Anglers change the cells of an ice fishing stand through this door, with gloves on and without tools. Its datum is an M3 threaded insert in the post's back, on the centre line. The cell room spans 34 mm to one side and 26 to the other, from 19 to 152 mm above the insert. A fixed cover, 87 mm wide and 3 thick, begins 162 mm above it. The cover's lowest 5.5 mm is an outer lip, 1.5 mm thick, with a 1.5 mm slot behind it. A soft seal holds the door 1 mm off the wood, and the post is 89 mm wide. A finger notch, 124 to 146 mm up, cuts 13 mm into the post's edge. Water runs down the back, in sun and at -20 °C. 150 a year.

With the cover's lip holding the top, one thumb screw at the bottom is enough. The door is routed from 3 mm ASA sheet, which stands sun and frost and needs no mould.

It is 87 mm wide like the cover, and 173 mm long, from 6 mm below the insert to 167 mm above it. At the top, half the thickness is cut from the outer face over 5.5 mm. The 1.5 mm tongue that remains slides up into the slot, with 0.5 mm left at its end. Because the lip lies outside the tongue, water running down passes over the joint.

The screw hole is 3.4 mm, which leaves some play for sliding the door home. The lower corners are rounded to 4 mm, while the upper ones stay square to fill the slot. The door's edge spans the finger notch, where a glove can get behind it and pull. A plain plate serves for the rest, since the seal lies on the post.

The part in FreeCAD (millimetres):

```python
"""Battery door. Origin: on the outer face's plane and the centre line, 114 mm below the insert; y runs up, z towards the post.

A rebate in the outer face leaves the tongue that slides up under the cover's lip.
"""

import FreeCAD as App
import Part
from FreeCAD import Vector

COVER_T, COVER_W, COVER_R = 3, 87, 4
COVER_Y, DOOR_Y, LAP_PLAY = (276, 497), (108, 281), 0.5  # the cover laps over the door, sheds water and holds its top
DOOR_SCREW = (0, 114)
CLEAR_3 = 3.4
LAP = DOOR_Y[1] - COVER_Y[0] + LAP_PLAY

side = COVER_W / 2
door = Part.makeBox(COVER_W, DOOR_Y[1] - DOOR_Y[0], COVER_T, Vector(-side, DOOR_Y[0], 0))
low_corners = [
    e for e in door.Edges
    if abs(e.CenterOfMass.y - DOOR_Y[0]) < 0.01 and abs(e.CenterOfMass.z - COVER_T / 2) < 0.01
]
door = door.makeFillet(COVER_R, low_corners)

rebate = Part.makeBox(COVER_W, 2 * LAP, COVER_T, Vector(-side, DOOR_Y[1] - LAP, -COVER_T / 2))
hole = Part.makeCylinder(CLEAR_3 / 2, COVER_T + 2, Vector(*DOOR_SCREW, -1))
door = door.cut(rebate).cut(hole)

result = door
Part.show(result)
```
